Three battery packs lie side by side in a robot's box and must not slide lengthwise when it hits something. Each end of the box needs a piece that fills the space between the packs and the door.

Datum: the box floor's upper face, and the door's inner face.
- The packs' ends stand 51.5 mm from the door. Each pack is 27 mm wide, and they sit at 34 mm pitch.
- The packs' undersides are 5 mm above the floor.
- On one end, plugs and leads take all the room from 22 mm above the floor upward.
- The packs weigh 0.4 kg each. At a 5 g stop they push with 59 N together.
- It must not damage the packs' soft skins, nor soak up water. It comes away with the door.

Quantity: two a year.

The packs have soft skins, so the filler should be soft too. Closed-cell foam takes up no water and gives before a pack does. It is laser-cut from 20 mm sheet, so the sheet's thickness becomes the pad's height and only the outline is cut.

That height keeps it below the plugs, which start at 22 mm, while it still covers the lowest 15 mm of each pack. The contact area is 3 x 27 x 15 = 1,215 mm², so 59 N presses with about 49 kPa. A soft grade of foam gives by about a quarter at that pressure, some 13 mm. The sheet is therefore a firm grade, such as a dense polyethylene foam, that carries at least 50 kPa at 10% compression. The pad then gives by about 5 mm at most. The closed door has already taken 2.3 mm of that, so the packs move by about 3 mm, and the foam pushes them back.

The pad is 53.8 mm long for a gap of 51.5 mm, so closing the door squeezes it by 2.3 mm. A squeeze of 0.3 mm would be too little to take up the play: cut foam is easily 0.5 mm short, and a soft pack 1 mm. With both short, 0.8 mm of squeeze is left, and the packs move by about 4.5 mm. The squeezed pad pushes back with about 26 N if the foam just carries its 50 kPa, and with about 52 N if it is twice as firm. A hand can hold either while the door is fastened. Its width of 95 mm spans the three packs from edge to edge. The two corners at the packs are rounded to 3 mm. The straight back edge is glued to the door.

The model, in FreeCAD:

```python
"""Door pad. It is drawn in its place in the robot: the box floor's upper face lies at z = 128, and the door's inner face at x = 124."""

import FreeCAD as App
import Part
from FreeCAD import Vector

THIN_SHEET = 2
BOX_HALF_X = 126
BOX_FLOOR = 126
PACK = (145, 27, 49)
PACK_PITCH = 34
FOAM_THICK = 20
DOOR_SQUEEZE = 2.3  # takes up foam cut 0.5 short and a pack 1 short


def make_door_pad():
    """Firm closed-cell foam on each door, at least 50 kPa at 10% compression: it presses on the packs' ends, under their plugs."""
    half, tip = PACK_PITCH + PACK[1] / 2, PACK[0] / 2 - DOOR_SQUEEZE
    pad = Part.makeBox(BOX_HALF_X - THIN_SHEET - tip, 2 * half, FOAM_THICK, Vector(tip, -half, BOX_FLOOR + THIN_SHEET))
    corners = [e for e in pad.Edges if e.BoundBox.ZLength > FOAM_THICK / 2 and abs(e.CenterOfMass.x - tip) < 0.01]
    return pad.makeFillet(3, corners)


result = make_door_pad()
Part.show(result)
```
